Where the drill rods pass through a rig's rod clamp, each of its two end walls needs something to steer them and take the wear. Datum: the rod's axis and the wall's outer face.

- Rods: 75 across, flush, turning at up to 200 r/min and sliding through. Their ends arrive from outside at one wall, cross the clamp and reach the other wall from inside. They may sag a few millimetres.
- Wall: 25 thick, with a 100.4 hole and four M10 threads on a 128 circle, at 45 degrees to the upright.
- Just inside the wall, 0.5 from its inner face, clamp jaws move across.
- Outside one of the walls, the screw heads on the drill's chuck come to 67 from it.
- Cuttings and water wash through.
- Must be exchanged underground in minutes, without taking the clamp apart.
- 120 a year.

This is a wearing part, so it is a simple ring that comes off outward with four screws. It is turned from 42CrMo4, which resists the rods better than plain steel.

The bore is 82, which leaves 3.5 mm all round. The jaws, not this ring, hold the rod, and cuttings need a way past. On the outside it opens to 98 over the last 10 mm, so a sagging rod end slides in instead of stopping on an edge. The inner end opens too, from 82 to 92 over the last 5 mm, for the sake of the second wall: a rod that rests in the first ring lies 3.5 mm low there and slopes on down, so its end would catch on a square edge. Its underside lies 37.5 + 3.5 = 41 mm below the axis and the bevel's rim 46, which leaves 5 mm for the slope.

A spigot of 100 centres it in the wall. It is 22 long, 3 short of the wall's thickness, and so can't reach the jaws. It leaves 9 mm of steel to wear away, and 3 at its bevelled end. The flange is 150 across and 12 thick, with 11 mm holes for the M10 screws. Flange and screw heads stand out 22 mm, far from the chuck.

The model, in build123d:

```python
"""Rod guide."""

import math
from build123d import *

def polar(radius, angle, at=(0, 0)):
    return at[0] + radius * math.cos(math.radians(angle)), at[1] + radius * math.sin(math.radians(angle))


def ring(radius, count, start=0, at=(0, 0)):
    return [polar(radius, start + 360 * k / count, at) for k in range(count)]


CLEAR = {6: 6.6, 8: 9, 10: 11, 12: 13.5, 16: 17.5, 20: 22, 24: 26}
SUB = Mode.SUBTRACT
ROD_D = 75
DRUM_PILOT = 100
GUIDE_SCREWS = ring(64, 4, 45)


def turned(*profile):
    """The solid of a (diameter, z) profile."""
    with BuildPart() as solid:
        with BuildSketch(Plane.XZ):
            Polygon(*((d / 2, z) for d, z in profile), align=None)
        revolve(axis=Axis.Z)
    return solid.part


def turn(*profile, plane=Plane.XY, points=((0, 0),), mode=Mode.ADD):
    solid = turned(*profile)
    add([plane.location * Pos(*point) * solid for point in points], mode=mode)


def disc(d, z0, z1, bore=0, **where):
    turn((bore, z0), (d, z0), (d, z1), (bore, z1), **where)


def holes(d, points, plane=Plane.XY, depth=None):
    """Through holes, or flat-bottomed ones of that depth under the plane."""
    disc(d, -(depth or 1000), 0 if depth else 1000, plane=plane, points=points, mode=SUB)


with BuildPart() as guide:
    # The bore opens at both ends, as rod ends come from outside at one wall and from inside at the other
    turn((ROD_D + 17, -22), (DRUM_PILOT - 2, -22), (DRUM_PILOT, -21), (DRUM_PILOT, 0), (150, 0), (150, 10), (146, 12), (ROD_D + 23, 12), (ROD_D + 7, 2),
        (ROD_D + 7, -17))
    holes(CLEAR[10], GUIDE_SCREWS)

result = guide.part
```
